Survey instruments hang from a deck in the flooded belly of an underwater vehicle. Stations are millimetres aft of the nose; offsets are positive to port. Two rails, 66° either side of straight down, offer flat faces 16 mm wide, 198 mm from the axis, with M6 threads at stations 490, 850, 1180 and 1550. Foam fills everything above a plane 101.3 mm below the axis, but for a notch 105.4 mm wide at each rail, whose floor lies 186 mm from the axis, and instruments up to 120.5 mm tall must reach no lower than 232.5 mm below it. M6 screws come from below at (540, ±43), (540/600, ±125), (665/755/780/890/915/1195, 0), (748, 115), (792, 145), (950, −143), (1050, −77), (970, 63), (1070, 153), (1220/1350, ±40), (1405/1535, ±65), (1160, −130) and (1585, 0). Two guide pins with M6 threads stand at (485/595, 0). Everything weighs 38 kg, at a factor of two. Eight a year.

At twice its weight the load is 750 N. Across a 334 mm span that bends the sheet with 750 x 334 / 8 = 31 N m. Even if only half the deck's 1,180 mm length carried it, 4 mm sheet would bear about 20 MPa, so 4 mm of 5052 is ample.

It is laser-cut and folded, then hard anodised against the sea. Each long edge turns up by 66° into a flange that lies flat on its rail and takes four M6 screws, so no brackets are needed. The inside bend radius is 6 mm.

The lower face is 112 mm below the axis. The tallest instruments then just meet their limit, and 6.7 mm remain between the upper face and the foam for nuts and 6 mm screw heads. The 28 instrument, trim and anode points are 8.7 mm holes for self-clinching nuts, because no hand reaches above the deck. The one at (1070, 153) ends 3 mm from the bend, less than the sheet's thickness, and folding would pull it out of round if it were cut to size in the flat. So it is laser-cut as a 5 mm pilot and drilled to 8.7 mm after folding, before the deck is anodised. The model shows the finished hole, so in the flat pattern unfolded from it for the laser this hole must be reduced to 5 mm. The guide pins get plain 6.6 mm holes. Six holes of 64 mm complete the plate.

The model, in FreeCAD:

```python
"""Payload deck, drawn upside down: y runs down from the hull's axis, x to port, and z aft from station 440."""

import math
import FreeCAD as App
import Part
from FreeCAD import Vector

LOWER_RAIL = 114
BAR_R = 198
DECK, DECK_BEND, DECK_LAP = 4, 6, 16
PROBE_AT = 770
PROBE_ASIDE = 130
WEIGHT_AT, LAMP_AT, CAMERA_AT, PROJECTOR_AT, RECEIVER_AT, PROFILER_AT = 540, 710, 835, 1055, 1285, 1470
GUIDE_X = 55
TRIM_AT = 570
TRIM_X = 125
TRIM_SCREWS = (-30, 30)
RELEASE_AT, HUB_AT = 1000, 1020
CLEAR = {3: 3.4, 4: 4.5, 5: 5.5, 6: 6.6, 8: 9, 10: 11}
CLINCH_D = 8.7


def sin(angle):
    return math.sin(math.radians(angle))


def cos(angle):
    return math.cos(math.radians(angle))


def both_sides(*angles):
    return [side * a for a in angles for side in (1, -1)]


front, back, height, rails = 440, 1620, 112, 180 - LOWER_RAIL  # height of its face from the axis; rails: their angle from its middle
screws = (490, 850, 1180, 1550)


def hole(station, angle, r, d, aside=0):
    """A cylinder on a radius of the hull, through the sheet that has its outer face at r."""
    outward = Vector(sin(angle), cos(angle), 0)
    across = Vector(cos(angle), -sin(angle), 0)
    start = outward * (r - DECK - 1) + across * aside + Vector(0, 0, station - front)
    return Part.makeCylinder(d / 2, DECK + 2, start, outward)


SQUARE = lambda along, across: [(a * along / 2, b * across / 2) for a in (-1, 1) for b in (-1, 1)]
PAIR = lambda along, across=0: [(-along / 2, -across / 2), (along / 2, across / 2)]
# Each unit: station, aside, screws
CAMERA = (CAMERA_AT, 0, PAIR(110))
PROJECTOR = (PROJECTOR_AT, 0, PAIR(280))
RECEIVER = (RECEIVER_AT, 0, SQUARE(130, 80))
PROFILER = (PROFILER_AT, 0, SQUARE(130, 130))
LAMP = (LAMP_AT, 0, PAIR(90))
MAGNET = (WEIGHT_AT, 0, PAIR(0, 86))
RELEASE = (RELEASE_AT, -110, PAIR(100, 66))
PAYLOAD_HUB = (HUB_AT, 108, PAIR(100, 90))
PROBE = (PROBE_AT, PROBE_ASIDE, PAIR(44, 30))
TRIM_WEIGHTS = [(TRIM_AT, x) for x in both_sides(TRIM_X)]
ANODES = [(1160, -130), (1585, 0)]
BELLY_UNITS = [CAMERA, PROJECTOR, RECEIVER, PROFILER, LAMP, MAGNET, RELEASE, PAYLOAD_HUB, PROBE]  # screwed on and plugged from below, with only the belly pan off
DECK_POSTS = [(WEIGHT_AT + s, 0) for s in both_sides(GUIDE_X)]


def deck_holes():
    """Station, offset and diameter of what is cut through a deck's plate."""
    found = [(s, x, CLEAR[6]) for s, x in DECK_POSTS]
    found += [(s, x, 64) for s in (850, 1400, 1500) for x in both_sides(115)]
    return found


TRIM_NUTS = [(s + along, x) for s, x in TRIM_WEIGHTS for along in TRIM_SCREWS]
BELLY_NUTS = [(station + s, aside + x) for station, aside, places in BELLY_UNITS for s, x in places]
DECK_NUTS = ANODES + TRIM_NUTS + BELLY_NUTS  # self-clinching, pressed in from the inner face


def deck_corner():
    """Half the width of a deck's plate, and how far from that corner its flange meets the middle of the rail."""
    return (BAR_R - height * cos(rails)) / sin(rails), (height - BAR_R * cos(rails)) / sin(rails)


half, reach = deck_corner()
a, flange = rails, reach + DECK_LAP

# Both faces of the sheet bend about the same centre
bend_x = half - (DECK_BEND + DECK) * math.tan(math.radians(a / 2))
bend_y = height - DECK_BEND - DECK


def sheet_points(inset):
    """One face of the sheet in section, from the end of one flange to the end of the other."""
    radius = DECK_BEND + DECK - inset
    right = [Vector(bend_x + radius * sin(t), bend_y + radius * cos(t), 0) for t in (0, a / 2, a)]
    right.append(Vector(half + flange * cos(a) - inset * sin(a), height - flange * sin(a) - inset * cos(a), 0))
    left = [Vector(-p.x, p.y, 0) for p in reversed(right)]
    return left + right


outer = sheet_points(0)
inner = sheet_points(DECK)[::-1]
lines = []
for p, following in ((outer, inner), (inner, outer)):
    lines += [
        Part.LineSegment(p[0], p[1]),
        Part.Arc(p[1], p[2], p[3]),
        Part.LineSegment(p[3], p[4]),
        Part.Arc(p[4], p[5], p[6]),
        Part.LineSegment(p[6], p[7]),
        Part.LineSegment(p[7], following[0]),
    ]

profile = Part.Wire([line.toShape() for line in lines])
plate = Part.Face(profile).extrude(Vector(0, 0, back - front))

holes = [hole(station, 0, height, d, aside) for station, aside, d in deck_holes()]
# Finished sizes: the hole at (1070, 153), close to the bend, is laser-cut at 5 and drilled out after folding
holes += [hole(s, 0, height, CLINCH_D, x) for s, x in DECK_NUTS]
holes += [hole(s, angle, BAR_R, CLEAR[6]) for s in screws for angle in both_sides(rails)]

result = plate.cut(holes)
Part.show(result)
```
